- A visible blue collar at the elbow of a waiter robot's arm. It fills the joint between two painted shells and keeps the lower end of the upper one in place. It carries no tray load.
- Datum: the centre of the joint; "across" is sideways on the robot.
- Below: the elbow's flat end, 80 mm round and centred 10 mm behind the datum; its edge is rounded by 5 mm, which leaves 70 mm flat. In it, in line with the datum, are two M5 rivet nuts 26 mm either side across. Their heads are 10 mm wide and stand 1 mm proud.
- Above, 15 mm higher and parallel: the open end of the upper arm, an oval about 94 x 113 mm outside and 88 x 107 mm inside, longer fore and aft, centred 1.3 mm outboard.
- Through the middle runs a 25 mm square tube whose bend reaches 26 mm ahead of centre at the underside. The collar is threaded over the tube's top, where a welded plate makes it 33 mm across and 56 mm fore and aft.
- 400 a year, one part for both arms.

The collar is a simple thick ring, so it is milled from ABS plate, which needs no mould, and painted. It is 15 mm thick to fill the joint, and its 118 x 100 mm outline stands 2 to 6 mm proud of the arm and hides the cut edge. A 3 mm chamfer softens the lower rim.

On top a spigot, 101 x 81 mm and 6 mm high, enters the upper arm. It leaves about 3 mm at sides and ends and 1 mm on the diagonals, so a nylon shell that dries and shrinks doesn't jam, and a 1 mm chamfer leads it in. It sits 1.3 mm off centre, like the arm; turned half round, the same part suits the other side.

The 36 x 70 mm window passes the welded plate and leaves 9 mm ahead of the tube's bend. Two 5.5 mm holes run down beside it to the rivet nuts. Below, each has an 11 mm recess, 1 mm deep, for the nut's head, so the ring lies flat on the elbow.

CAD program (build123d, mm):

```python
"""Cuff. The ring that is screwed on the elbow, and whose spigot holds the upper arm's lower end; turned round for the right arm.

The origin is on the joint's centre line, level with the upper arm's open end; x points outboard, z up."""

from build123d import *

CUT = Mode.SUBTRACT
CUFF_H = 15
CUFF_W = 100
CUFF_L = 118
CUFF_CHAMFER = 3
CUFF_WINDOW, CUFF_SCREWS = (36, 70, 6), (26, -26)  # passes the frame and its shoulder plate
SPIGOT_W, SPIGOT_L, SPIGOT_H, SPIGOT_X, SPIGOT_LEAD = 81, 101, 6, 1.3, 1  # of the cuff, in the upper arm
RIVET_HEAD = 10  # head diameter
RIVET_HT = 1  # head thickness
CLEAR = {3: 3.4, 4: 4.5, 5: 5.5, 6: 6.6, 8: 9}


def cuff_outline():
    with BuildSketch() as outline:
        SlotOverall(CUFF_L, CUFF_W, rotation=90)
    return outline.sketch


def spigot_outline():
    with BuildSketch() as outline:
        with Locations((SPIGOT_X, 0)):
            SlotOverall(SPIGOT_L, SPIGOT_W, rotation=90)
    return outline.sketch


with BuildPart() as cuff:
    extrude(cuff_outline(), -CUFF_H)
    chamfer(cuff.faces().sort_by(Axis.Z)[0].edges(), CUFF_CHAMFER)
    extrude(spigot_outline(), SPIGOT_H)
    chamfer(cuff.faces().sort_by(Axis.Z)[-1].edges(), SPIGOT_LEAD)
    with BuildSketch():
        RectangleRounded(*CUFF_WINDOW)
    extrude(amount=CUFF_H, both=True, mode=CUT)
    with Locations(*[Location((x, 0, -CUFF_H), (180, 0, 0)) for x in CUFF_SCREWS]):
        CounterBoreHole(CLEAR[5] / 2, RIVET_HEAD / 2 + 0.5, RIVET_HT)

result = cuff.part
```
